We need 120,000 tyres a year for the drive wheels of a small floor-cleaning robot.

The tyre goes on a rigid plastic rim, 48 mm in diameter and 15 mm wide. Measured from the rim's inner face, a bead 0.8 mm high runs round it from 1.5 to 3 mm. Eight evenly spaced keys, rounded to a radius of 1.2 mm and standing 0.7 mm proud, run from 3 to 12 mm. From 3 mm on the rim also tapers by 1° a side, to 47.6 mm across at its outer face. The axle should stand 28 to 29 mm above the floor.

Each wheel carries 6.4 N and drives with up to 0.23 N·m. It has to grip smooth tiles and wood without marking them, and climb a door strip 5 mm high. Owners replace it by hand, and in use it must stay on.

Grip at 6.4 N calls for a soft material, and the quantity for one that moulds quickly without curing: TPE of 60 Shore A.

The bore copies the rim at 98 % of its size, so the tyre sits stretched by 2 % and holds itself without glue. A groove takes the bead, and eight pockets take the keys. At stall the keys share 0.23 / 0.024 = 10 N, little more than 1 N each.

The outside is 56 mm across as moulded and grows by about 0.8 mm on the rim, so the axle stands at 28.4 mm. Thirty-two grooves, 2 mm wide and 1.2 mm deep, run straight across it. They leave blocks about 3.5 mm long, whose edges can catch on a door strip. About 3.3 mm of material remains under each groove, and 2.5 mm where it crosses the bead. The outer corners are chamfered by 0.8 mm.

The groove for the bead is an undercut, but the material is soft enough to be stripped off the core over it.

CAD program (build123d, mm):

```python
"""Tyre. The axle lies along z; the rim's inner face is at z = 14 and its outer face at z = 29."""

import math
from build123d import *

DRAFT = 1
RIB_DRAFT = 0.5
WHEEL_Y, WHEEL_R, WHEEL_W, RIM_R, TREADS = 115, 28, 15, 24, 32
CASE_Y = 93.5
TYRE_STRETCH = 0.02


def rect(x0, x1, y0, y1, r=0):
    with BuildSketch() as outline:
        with Locations(((x0 + x1) / 2, (y0 + y1) / 2)):
            size = abs(x1 - x0), abs(y1 - y0)
            RectangleRounded(*size, r) if r else Rectangle(*size)
    return outline.sketch


def disc(r, at=(0, 0)):
    with BuildSketch() as outline:
        with Locations(at):
            Circle(r)
    return outline.sketch


def drafted(outline, z0, z1, angle=DRAFT):
    """The outline stands at z0 and narrows toward z1; a negative angle widens it."""
    prism = Solid.extrude(Pos(0, 0, z0) * outline.face(), (0, 0, z1 - z0))
    sides = [face for face in prism.faces() if abs(face.normal_at().Z) < 1e-6]
    return prism.draft(sides, Plane((0, 0, z0), z_dir=(0, 0, math.copysign(1, z1 - z0))), angle) if angle else prism


def block(x0, x1, y0, y1, z0, z1, r=0, angle=DRAFT):
    return drafted(rect(x0, x1, y0, y1, r), z0, z1, angle)


def post(d, z0, z1, angle=RIB_DRAFT):
    """A round boss or core pin, d across at its free end z1 and wider toward its root z0."""
    return drafted(disc(d / 2), z1, z0, -angle)


HUB_Z = (WHEEL_Y - CASE_Y - WHEEL_W / 2, WHEEL_Y - CASE_Y + WHEEL_W / 2)
TYRE_KEYS, BEAD_H, BEAD_Z = 8, 0.8, (HUB_Z[0] + 1.5, HUB_Z[0] + 3)


def tyre_seat(r):
    """The rim: its bead keeps the tyre from walking off, and its keys from turning."""
    inner, outer = HUB_Z
    with BuildPart() as rim:
        add([post(2 * r, inner, BEAD_Z[0], 0), post(2 * (r + BEAD_H), *BEAD_Z, 0), drafted(disc(r), BEAD_Z[1], outer)])
        with PolarLocations(r - 0.5, TYRE_KEYS, start_angle=180 / TYRE_KEYS):
            add(drafted(disc(1.2), BEAD_Z[1], outer - 3))
    return rim.part


inner, outer = HUB_Z
with BuildPart() as tyre:
    add(post(2 * WHEEL_R, inner, outer, 0))
    chamfer(tyre.edges().filter_by(GeomType.CIRCLE), 0.8)
    with PolarLocations(WHEEL_R, TREADS, start_angle=180 / TREADS):
        add(block(-1.2, 1, -1, 1, inner, outer, angle=0), mode=Mode.SUBTRACT)
    add(tyre_seat(RIM_R * (1 - TYRE_STRETCH)), mode=Mode.SUBTRACT)

result = tyre.part
```
